- Covers the shock absorber and its stop at one end of a robot's track, on the left as seen from outside that end.
- Datum: floor, track centreline, inner face of the track's end plate.
- It continues the line of the neighbouring cover: outer side 980 mm and inner side 570 mm from the centreline, top at 520 mm, outer lower edge at 100 mm. That cover ends 311 mm from the end plate.
- The end plate's top edge is 280 mm up.
- A bracket inside offers two M6 threads, both 155 mm from the end plate: one in the top, 775 mm from the centreline, and one in the outer side, 300 mm up.
- In an overrun the moving carriage comes alongside, 25 mm inboard of the inner side.
- Clean room, wiped down often; lifted off for service. 60 a year.

The hood closes four sides: top, outer side, inner side and the end above the end plate. One sheet can do this, so it is laser-cut and folded from 1.52 mm stainless steel. It needs no paint, which suits wiping, and its edges are brushed for the hands that lift it.

It is 310 mm long, which leaves a 1 mm seam to the next cover. The end flap reaches down to 274 mm, so it tucks 6 mm behind the end plate and leaves no open line there. The inner skirt ends at 160 mm, higher than the outer one.

The flaps leave gaps of about 4 mm at the corners and are not welded. That saves grinding, and the hood only keeps dust and hands away from the absorber. The bottom is open, so it lifts straight off after two M6 screws, whose 7 mm holes give it room to line up with its neighbour.

The model, in FreeCAD:

```python
"""Left end hood. x runs from the seam at 0 to the end plate's inner face at 310; y = 0 is the hood's middle, with the track's centreline at y = 775; z = 0 is the floor."""

import FreeCAD as App
import Part
from FreeCAD import Vector

SKIN = 1.52
TRACK_END = 4050
TRACK_HALF = 980
COVER_IN = 570
COVER_TOP = 520
COVER_LOW = 100
COVER_PITCH = 1870
HOOD_L = TRACK_END - 2 * COVER_PITCH
HOOD_SKIRT = 160  # the inner skirt ends higher than the outer one
STAY_SCREW_Z = 300
END_PLATE_TOP = 280


def folded(points, t, r):
    """The section of a sheet with square bends that lies inside the points, with inside radius r."""
    path = [Vector(*p) for p in points]
    ways = [(b - a).normalize() for a, b in zip(path, path[1:])]

    def side(start, end, radius):
        edges = []
        for p, a, b in zip(path[1:-1], ways, ways[1:]):
            centre = p + (b - a) * (r + t)
            first, last = centre - b * radius, centre + a * radius
            middle = centre + (a - b).normalize() * radius
            edges.append(Part.LineSegment(start, first).toShape())
            edges.append(Part.Arc(first, middle, last).toShape())
            start = last
        edges.append(Part.LineSegment(start, end).toShape())
        return edges

    start, end = path[0] + ways[1] * t, path[-1] - ways[-2] * t
    edges = side(path[0], path[-1], r + t)
    edges.append(Part.LineSegment(path[-1], end).toShape())
    edges += side(start, end, r)[::-1]
    edges.append(Part.LineSegment(start, path[0]).toShape())
    return Part.Face(Part.Wire(edges))


def make_right_end_hood():
    half, bend = (TRACK_HALF - COVER_IN) / 2, SKIN + 2
    cover = folded([(0, half, COVER_LOW), (0, half, COVER_TOP), (0, -half, COVER_TOP), (0, -half, HOOD_SKIRT)], SKIN, 2)
    cover = cover.extrude(Vector(HOOD_L - bend - 1, 0, 0))
    width = half - bend - 1
    end = folded([(HOOD_L, -width, END_PLATE_TOP - 6), (HOOD_L, -width, COVER_TOP), (0, -width, COVER_TOP)], SKIN, 2)
    end = end.extrude(Vector(0, 2 * width, 0))
    hood = cover.fuse(end).removeSplitter()
    hood = hood.cut(Part.makeCylinder(7 / 2, SKIN, Vector(HOOD_L / 2, 0, COVER_TOP), Vector(0, 0, -1)))
    hood = hood.cut(Part.makeCylinder(7 / 2, SKIN, Vector(HOOD_L / 2, half, STAY_SCREW_Z), Vector(0, -1, 0)))
    return hood


result = make_right_end_hood().mirror(Vector(0, 0, 0), Vector(0, 1, 0))
Part.show(result)
```
